A worm drive tilts the wrist of a robot arm. Its motor needs a mount, and the worm's outer bearing needs something to push against.

- The mount lies on the floor of a socket 40.2 mm square, with 5.1 mm corner radii. The floor has four M3 threads at ±15.5 by ±11 mm from the worm's axis.
- The bearing's outer ring, 24 mm across, is flush with the floor. The worm pushes it outward with up to 2,000 N.
- The worm's end is also flush, with a hexagon socket 9 mm deep.
- The motor is 32 mm in diameter. It has a 17 mm pilot, 2 mm high, four M3 threads on a 27 mm circle, and a shaft reaching 14 mm beyond its face. The shaft should enter the worm by at least 7 mm without touching bottom.
- The motor goes on first; the unit is then fastened from the motor's side.

60 a year.

The shaft sets the thickness. With 6 mm between motor and floor it enters the worm by 8 mm and stops 1 mm short of the bottom.

The plate is 40 mm square with 5 mm corners, so the socket guides it. A 17 mm hole centres the motor's pilot and leaves a land from 17 to 24 mm, which holds the bearing's outer ring between the four countersinks. The worm's 2,000 N goes through this land into four M3 screws, 500 N each.

Those screws sit 19 mm from the axis, so their heads just clear the 32 mm motor and can be driven past it. They are counterbored 3 mm deep. The motor's own screws come from the other face and are countersunk, because that face lies flat on the floor.

The plate is milled from 6061-T6 in two set-ups and tumbled; inside the closed socket it needs no coating.

CAD program (CadQuery, mm):

```python
"""Wrist motor plate."""

import cadquery as cq

INNER_TUBE = 40
TUBE_R = 5
MOTOR_PLATE_T = 6

SCREW_D = 3
CLEARANCE = 3.4
WRIST_MOTOR_BOLT_R = 13.5
WRIST_MOTOR_BOSS = 17

# Screwed to the socket's floor, it takes the worm's thrust
plate = (
    cq.Workplane("XY")
    .rect(INNER_TUBE, INNER_TUBE)
    .extrude(MOTOR_PLATE_T)
    .edges("|Z")
    .fillet(TUBE_R)
    .faces(">Z")
    .workplane(origin=(0, 0, 0))
    .hole(WRIST_MOTOR_BOSS)
    # wrist motor screws, countersunk from below
    .faces("<Z")
    .workplane(origin=(0, 0, 0))
    .polarArray(WRIST_MOTOR_BOLT_R, 0, 360, 4)
    .cskHole(CLEARANCE, 2 * 1.12 * SCREW_D, 90)
    # motor plate screws, counterbored from above
    .faces(">Z")
    .workplane(origin=(0, 0, 0))
    .rarray(2 * 15.5, 2 * 11, 2, 2)
    .cboreHole(CLEARANCE, 2 * (0.75 * SCREW_D + 1), 3)
)

result = plate
```
